This gasket seals a cable gland to the outside of an enclosure wall against 2 m of water for 24 hours. The gland's M40 threaded shank runs through it and through a hole of 40.2 to 40.5 mm; the wall is flat for 60 mm around. On the other side is a hexagonal flange, 50 mm across flats and 54.5 mm across corners, whose face is unbroken only from the shank out to 49 mm. A locknut pulls the two together with up to about 1.4 kN. Glands are handled loose before fitting, and the gasket must not drop off. There is oil mist, at -20 to 80 °C, and 200,000 gaskets are used a year.

The seal has to lie between the edge of a 40.5 mm hole and the end of the 49 mm land. Two beads, 44 and 46.5 mm across, stand 0.25 mm proud on each face. Once the ring is stretched over the shank they sit about 0.45 mm further out, and keep at least 1.5 mm from the hole and about 0.4 mm from the land's edge. They also put the first of the nut's load on about 250 mm² of rubber instead of the whole face.

The ring is 1.7 mm thick, or 2.2 mm over the beads, and is meant to be squeezed by 0.6 mm. That flattens the beads and just loads the ring between them. Its 39 mm bore is stretched 1 mm over the shank, whose thread crests hold it. That takes the 54 mm outside to nearly 55 mm, just past the flange's corners.

NBR suits the oil. The beads rule out cutting from sheet, so it is compression moulded, parted in the middle plane to keep flash off the sealing faces.

CAD program (FreeCAD, mm):

```python
"""Gasket."""

import FreeCAD as App
import Part
from FreeCAD import Vector

GASKET_D = 54
GASKET_T = 1.7
GASKET_BORE_D = 39  # stretched over the entry thread, whose crests hold it
BEAD_DS, BEAD_R, BEAD_H = (44, 46.5), 0.5, 0.25  # sealing beads, on the land

bead_z = GASKET_T / 2 + BEAD_H - BEAD_R
base = Vector(0, 0, -GASKET_T / 2)
gasket = Part.makeCylinder(GASKET_D / 2, GASKET_T, base)
gasket = gasket.cut(Part.makeCylinder(GASKET_BORE_D / 2, GASKET_T, base))
beads = [
    Part.makeTorus(d / 2, BEAD_R, Vector(0, 0, z))
    for z in (bead_z, -bead_z)
    for d in BEAD_DS
]
gasket = gasket.multiFuse(beads).removeSplitter()

result = gasket
Part.show(result)
```
